Design the bearing housing for the hand-turned feed screw of a grinder's cross slide. It sits in the front wall of the bed; all depths count from that wall's front face.

- Wall: 20 mm thick, bore 42 mm, three M6 threads on a 31 mm radius, one of them at the top. The bed's lower edge is 43 mm below the axis.
- Screw: journal 16.94 mm. A 28 mm collar faces forward 20 mm behind the datum; a lock nut faces back 14 mm in front of it.
- Two thrust bearings 51103 (17 x 30 x 9 mm), one for each direction, run against collar and nut.
- Feed force: 200 N either way. The housing also carries the screw radially.
- An 80 mm dial turns with the screw. Its back is 14.5 mm in front of the datum, and it is read from above against a fixed mark.
- Greased on assembly, with grinding dust about. Yearly need: 200.

Collar and lock nut stand 34 mm apart. Two bearings of 9 mm leave a 16 mm web between them, and this web takes the 200 N in both directions. The bearing recesses are 30.5 mm wide, so the 30 mm washers lie free and the journal alone centres the screw.

The web's 17 mm bore is that journal's plain bearing, with 0.06 mm of play. Grey cast iron runs well against steel at hand speed, so no bush is needed. Nearly every face is round about one axis, so I turn the part from iron bar and save a pattern.

A 41.96 mm spigot centres it in the wall. The flange is 80 mm across, like the dial, so the index line on its top edge meets the dial's divisions. The M6 heads sit in counterbores and end 1 mm below the front face; standing proud, they would foul the dial, which passes 0.5 mm away.

The part in OpenSCAD (millimetres):

```openscad
// Cross housing. z = 0 is the wall's front face; z points forward, out of the wall, and y points up.

$fn = 96;
eps = 0.01;

TICK_CUTTER = 1;
TICK_DEPTH = 0.12;
TICK_LENGTH = 4.5;
CLEARANCE = 6.6;  // M6
CAP_HEAD = 10;    // M6, ISO4762

B51103 = [17, 30, 9];
HOUSING_FLANGE = 14;
SCREW_GRIP = 7;
SCREW_SEATS = [for (a = [90, 210, 330]) [each polar(31, a), 7]];
DIAL_D = 80;

SPIGOT_D = 42 - 0.04;
SPIGOT_END = -20;
LEAD = 1;

function polar(radius, degrees) = [radius * cos(degrees), radius * sin(degrees)];

// Spigot and flange, with a lead chamfer at both ends.
module body() {
    rotate_extrude($fn = 360)
        polygon([
            [0, SPIGOT_END],
            [SPIGOT_D / 2 - LEAD, SPIGOT_END],
            [SPIGOT_D / 2, SPIGOT_END + LEAD],
            [SPIGOT_D / 2, 0],
            [DIAL_D / 2, 0],
            [DIAL_D / 2, HOUSING_FLANGE - LEAD],
            [DIAL_D / 2 - LEAD, HOUSING_FLANGE],
            [0, HOUSING_FLANGE]
        ]);
}

// A bore along z between two heights.
module bore(d, start, end) {
    translate([0, 0, start])
        cylinder(d = d, h = end - start);
}

// Clearance holes under the heads, and counterbores over them.
module clearance(sink) {
    for (seat = SCREW_SEATS)
        translate(seat) {
            bore(CLEARANCE, -SCREW_GRIP - eps, eps);
            bore(CAP_HEAD + 1.5, 0, sink);
        }
}

difference() {
    body();

    bore(B51103[1] + 0.5, SPIGOT_END - eps, -11, $fn = 192);
    bore(17, -11 - eps, 5 + eps, $fn = 192);
    bore(B51103[1] + 0.5, 5, HOUSING_FLANGE + eps, $fn = 192);

    // index line
    translate(polar((DIAL_D + TICK_CUTTER) / 2 - TICK_DEPTH, 90))
        bore(TICK_CUTTER, HOUSING_FLANGE - TICK_LENGTH, HOUSING_FLANGE + eps);

    clearance(sink = 8);
}
```
